Twenty of these a year carry the pins of free ankle pivots on leg braces worn indoors, and join them to the shell round the foot. From the pivot's axis down toward the sole, a 5 mm hardened dowel that limits the swing is pressed in at 12.5 mm, and 4 mm rivets hold the shell at 24 and 42 mm. The pivot pin has an 8 mm shank and a 6 mm spigot, 2.8 mm long, which an M4 screw draws in from the other side; a bush flange of 15 mm diameter turns against the plate. The load is the brace's weight, at most 65 N.

The pin must stand square and stay tight, so the plate is 3 mm thick: 0.2 mm more than the spigot is long. The screw then clamps the pin's shoulder on the plate before the spigot comes through.

The spigot's hole is reamed to 6 mm and the dowel's to 4.99 mm for a press fit, both in one jig so that their distance holds. A round head of 14.5 mm radius gives the bush's flange a full face to run on. A strip 18 mm wide surrounds the dowel and runs to 51 mm, 9 mm past the last rivet.

I use tempered 42CrMo4, because the press fit must not loosen as the dowel hits its stops. Laser cutting suits a flat part without tools. Tumbling rounds the edges, and nickel protects them.

The part in CadQuery (millimetres):

```python
"""Lower ankle plate."""

import cadquery as cq

RIVET_D = 4
RIVET_PLAY = 0.2
RIVET_HOLE = RIVET_D + RIVET_PLAY
PLATE_T, PLATE_W, HEAD_R = 3, 18, 14.5
SPIGOT_D = 6
STOP_PIN_SEAT = 4.99
STOP_PIN_AT = 12.5
LOWER_RIVETS = (24, 42)


def inner_leaf(length, width):
    """The half of a light pivot that carries the joint pin and the stop pin."""
    strap = (
        cq.Workplane("XY")
        .box(length, width, PLATE_T, centered=(False, True, False))
        .edges("|Z")
        .fillet(width / 2 - 2)
    )
    return cq.Workplane("XY").circle(HEAD_R).extrude(PLATE_T).union(strap)


def drill_inner_leaf(leaf):
    return (
        leaf.faces(">Z")
        .workplane(origin=(0, 0, 0))
        .hole(SPIGOT_D)
        .faces(">Z")
        .workplane(origin=(0, 0, 0))
        .pushPoints([(STOP_PIN_AT, 0)])
        .hole(STOP_PIN_SEAT)
    )


plate = drill_inner_leaf(inner_leaf(LOWER_RIVETS[-1] + 9, PLATE_W))
plate = (
    plate.faces(">Z")
    .workplane(origin=(0, 0, 0))
    .pushPoints([(x, 0) for x in LOWER_RIVETS])
    .hole(RIVET_HOLE)
)

result = plate
```
